Lead engineer's note: hot plate under one glass slide.

The slide, 26 x 76 x 1 mm, lies flat on your plate while a pool of reagent stands on the glass. Nothing may touch the slide's edges, or the pool wicks away. Lengths are from the slide's label end. Underneath is a plastic pedestal, 23 mm wide, from 3.5 to 69.5 mm. Two M3 countersunk screws come down through plate and pedestal at 7 and 66 mm, on the centre line; their heads must not touch the glass. A foil heater, 20 x 50 mm and 30 W, sits between them in a bed in the pedestal and is stuck to your underside with silicone adhesive. A bead of silicone round the foil seals the plate to the pedestal.

The glass should be evenly warm up to 95 °C. Rinses with salt, dye and oil run over the edges all day and must drip clear of the pedestal. Quantity: 4,200 a year.

Even heat asks for a good conductor, and free edges ask for a plate smaller than the glass. I laser-cut 5052-H32 sheet to 24 x 69 mm, from 3 to 72 mm along the slide. The glass then overhangs by 1 mm at the sides, 3 at the label and 4 at the far end, and the plate overhangs a 23 mm pedestal by 0.5 mm at the sides and the label and by 2.5 at the far end. At the sides that is too little for the rinses to drip clear: a hanging drop is 3 to 4 mm wide, so it would touch the pedestal and run down it. At the ends it hangs from the glass, 3.5 and 6.5 mm out from the pedestal, and half a drop is only 2 mm. So the need is missed at the sides as long as the pedestal is 23 mm wide. A plate narrower than the glass can't reach out far enough to cure this, so I ask the pedestal's designer to narrow it to 18 mm, with a bed for a foil of 15 x 50 mm, so that the bead keeps its seat beside it. The plate then reaches out 3 mm at the sides, more than half a drop, and the rinses drip clear there too. Its sides run about 0.6 K cooler at full power than over a 20 mm foil. The foil's 30 W come to 4 W/cm² instead of 3, which its maker must allow. The silicone bead must run unbroken round the foil to keep it dry.

The thickness is 3.04 mm. Beyond the foil, the far 10.5 mm of plate is fed from one side. At full power about 4.6 W flows that way, and the end runs some 2.4 K cooler; a 1 mm sheet would make it 7 K. The thickness also takes the countersinks, which set the screw heads 0.1 mm below the surface and leave 1.3 mm of metal under them.

Top and edges get a PTFE coat against salt and dye. The underside is masked and stays bare where it lies on the pedestal, as neither the silicone adhesive nor the seal would hold on PTFE. The mask must be as wide as the pedestal, 23 x 66 mm now and 18 x 66 mm once that is narrowed, from 3.5 to 69.5 mm along the slide, and not cover the whole underside: the rim outside the pedestal gets wet, and salt would pit it if it were bare.

The model, in build123d, holds the plate alone:

```python
"""Heater plate. Two screws, sunk below the glass, clamp it and its foil on the pedestal. Where it lies on the pedestal, its underside is masked from the PTFE, so that the foil's adhesive and the seal take.
The slide's label end lies at y = 8, and the plate's underside at z = 0."""

from build123d import *

ADD = Mode.ADD
CUT = Mode.SUBTRACT
T_ALU = 3.04


def grid(*axes):
    """Every combination of the given coordinates."""
    points = [()]
    for axis in axes:
        points = [(*p, v) for p in points for v in (axis if isinstance(axis, (tuple, list)) else (axis,))]
    return points


def about(middle, half):
    return (middle - half, middle + half)


HEATER_PLATE_W = 24  # rinses drip clear at the sides only once the pedestal is narrowed from 23 to 18, which leaves 3 on each side
HEATER_PLATE_Y = (11, 80)
HEATER_SCREW_Y = (15, 74)
HEATER_SCREW_SUNK = 0.1
CLEARANCE = {3: 3.4, 4: 4.5, 5: 5.5, 6: 6.6}


def span(u, v, r=0, mode=ADD):
    """A rectangle between two pairs of coordinates."""
    with Locations((sum(u) / 2, sum(v) / 2)):
        if r:
            RectangleRounded(abs(u[1] - u[0]), abs(v[1] - v[0]), r, mode=mode)
        else:
            Rectangle(abs(u[1] - u[0]), abs(v[1] - v[0]), mode=mode)


def discs(points, d, mode=CUT):
    with Locations(*points):
        Circle(d / 2, mode=mode)


with BuildPart() as part:
    with BuildSketch():
        span(about(0, HEATER_PLATE_W / 2), HEATER_PLATE_Y, 1)
        discs(grid(0, HEATER_SCREW_Y), CLEARANCE[3])
    extrude(amount=T_ALU)
    sink = 1.12 * 3 + HEATER_SCREW_SUNK  # ISO 10642 M3
    with Locations(*grid(0, HEATER_SCREW_Y, T_ALU)):
        Cone(1.5, sink, sink - 1.5, align=(Align.CENTER, Align.CENTER, Align.MAX), mode=CUT)

result = part.part
```
